- The rotor shaft of a 58 kg unmanned helicopter: 1,400 rpm, 65 N m at peak, about 1.7 kN of lift in a 3 g pull-up.
- Datum: top face of the upper bearing; heights along the axis.
- Bearings: two 6004 (20 × 42 × 12), at −12 to 0 and −126 to −114 mm.
- Between them: a 20 mm bore drive sleeve, held by an 8 mm shoulder screw at −53. The sleeve, spacers and both inner rings are to be clamped as one stack by an M8 × 20 screw from below, through a loose collar 26 mm across and 5 thick.
- Above: a swashplate ball, bore 20 mm, slides between +28 and +64.
- Top: the rotor hub has a 20 mm socket from +90 to +120.2 and an 8 mm shoulder screw at +107.
- For a belt change it must come out upward by hand.
- 120 pieces a year.

Everything on this shaft has a 20 mm bore, so the diameter is given and the fits are mine. The bearing length is ground to 19.99 mm, so it slides in dry and out by hand. Above it the shaft is 19.96, which gives the sliding ball 0.04 mm of play.

A collar, 25 mm across and 4 high, rests on the upper bearing. The foot ends 0.3 mm inside the lower bearing's face, so the M8 screw clamps the stack and doesn't bottom on the shaft.

Torsion at 65 N m is 41 MPa in a plain 20 mm bar. The two 8.02 mm cross holes raise that about 4.4-fold at their edges, to some 180 MPa, alternating with every gust. That calls for 42CrMo4, hardened and tempered. It is turned, cross-drilled, hardened and then ground.

The shaft also bends, most of all at the upper bearing. Lift of 1.7 kN tilted by, say, 5° pulls sideways with 150 N at the blades' axis, 130 mm up: 19 N m, or 25 MPa in the plain bar, reversed at every turn. Sharp corners at the 25 mm collar would multiply that threefold or more, and a crack could start there. So the upper corner has a 2 mm radius, which holds the rise to about 1.6-fold, or 40 MPa. The lower one has 0.5 mm, which still clears the bearing's 0.6 mm corner: about 2.2-fold, or 55 MPa. The grinding wheel is dressed to both radii, so that it leaves no step in them.

The model, in build123d:

```python
"""Mast. Its axis is z; the brief's datum, the top face of the upper bearing, lies at z = 464."""

import math
from build123d import *

X = Vector(1, 0, 0)
Z = Vector(0, 0, 1)
PITCH = {3: 0.5, 4: 0.7, 5: 0.8, 6: 1, 8: 1.25}  # ISO metric coarse
LOWER_BLOCK_Z, UPPER_BLOCK_Z = 338, 464  # the faces from which the bearings go in
PULLEY_Z = 356
SLEEVE_BOLT_Z = 55
MAST_D, MAST_LOW_D, MAST_SLIDE_D, MAST_TOP, MAST_BOLT_Z, COLLAR_H, FOOT_THREAD = 20, 19.99, 19.96, 584, 571, 4, 17  # g5 in its bearings
MAST_FOOT = LOWER_BLOCK_Z + 0.3  # short of the lower bearing's face, so that the foot screw clamps the stack
COLLAR_RADII = 0.5, 2  # in the corners below and above the collar; the lower one clears the bearing's 0.6
CROSS_BOLT = (8, 30, 6, 11, 13, 5.5, 4)
CROSS_HOLE = CROSS_BOLT[0] + 0.02


def place(at, z=Z, x=None):
    return Location(Plane(origin=at, z_dir=z, x_dir=x))


def outline(corners, on=Plane.XY):
    """A face through (u, v) or (u, v, corner radius)."""
    spots, turns = [Vector(c[0], c[1]) for c in corners], []
    for k, b in enumerate(spots):
        p, q, r = (spots[k - 1] - b).normalized(), (spots[(k + 1) % len(spots)] - b).normalized(), (*corners[k], 0)[2]
        half = math.radians(p.get_angle(q)) / 2
        turns.append([b + p * r / math.tan(half), b + (p + q).normalized() * (r / math.sin(half) - r), b + q * r / math.tan(half)] if r else [b])
    edges = []
    for k, turn in enumerate(turns):
        if (turns[k - 1][-1] - turn[0]).length > 1e-6:
            edges.append(Edge.make_line(turns[k - 1][-1], turn[0]))
        if len(turn) > 1:
            edges.append(Edge.make_three_point_arc(*turn))
    face = Face(Wire(edges))
    return (face if face.normal_at().Z > 0 else -face).moved(Location(on))


def half_section(steps):
    """The face that is revolved about Z, through (diameter, z)."""
    return outline([(s[0] / 2, *s[1:]) for s in steps], Plane.XZ)


def cut_holes(spots, out, steps):
    tool = Solid.revolve(half_section(steps), 360, Axis.Z)
    add([tool.moved(place(s, out)) for s in spots], mode=Mode.SUBTRACT)


def drill(spots, out, d, depth, lead=0):
    """Holes whose mouths lie at spots and look along out."""
    mouth = [(d + 2 * lead, 0), (d, -lead)] if lead else [(d, 0)]
    cut_holes(spots, out, [(0, 0), *mouth, (d, -depth), (0, -depth)])


def tap(spots, out, d, depth):
    """Blind threads, with the tap drill three pitches deeper."""
    core, floor = d - PITCH[d], depth + 3 * PITCH[d]
    cut_holes(spots, out, [(0, 0), (d, 0), (d, -depth), (core, -depth), (core, -floor), (0, -floor - 0.18 * core)])


def mast_blank(stock=0):
    """With stock on the diameters that are ground."""
    low, high, top = MAST_LOW_D + stock, MAST_SLIDE_D + stock, UPPER_BLOCK_Z + COLLAR_H
    return make_turned([(0, MAST_FOOT), (MAST_D - 1.6, MAST_FOOT), (low, MAST_FOOT + 0.8 + stock / 2), (low, UPPER_BLOCK_Z, COLLAR_RADII[0]), (25, UPPER_BLOCK_Z), (25, top), (high, top, COLLAR_RADII[1]),
                        (high, MAST_TOP - 0.8 - stock / 2), (MAST_SLIDE_D - 1.6, MAST_TOP), (4, MAST_TOP), (0, MAST_TOP - 3.46)])


def make_turned(steps):
    with BuildPart() as piece:
        revolve(half_section(steps), Axis.Z)
    return piece.part


with BuildPart() as mast:
    add(mast_blank())
    tap([(0, 0, MAST_FOOT)], -Z, 8, FOOT_THREAD)
    drill([(MAST_D, 0, z) for z in (PULLEY_Z + SLEEVE_BOLT_Z, MAST_BOLT_Z)], X, CROSS_HOLE, 2 * MAST_D)

result = mast.part
```
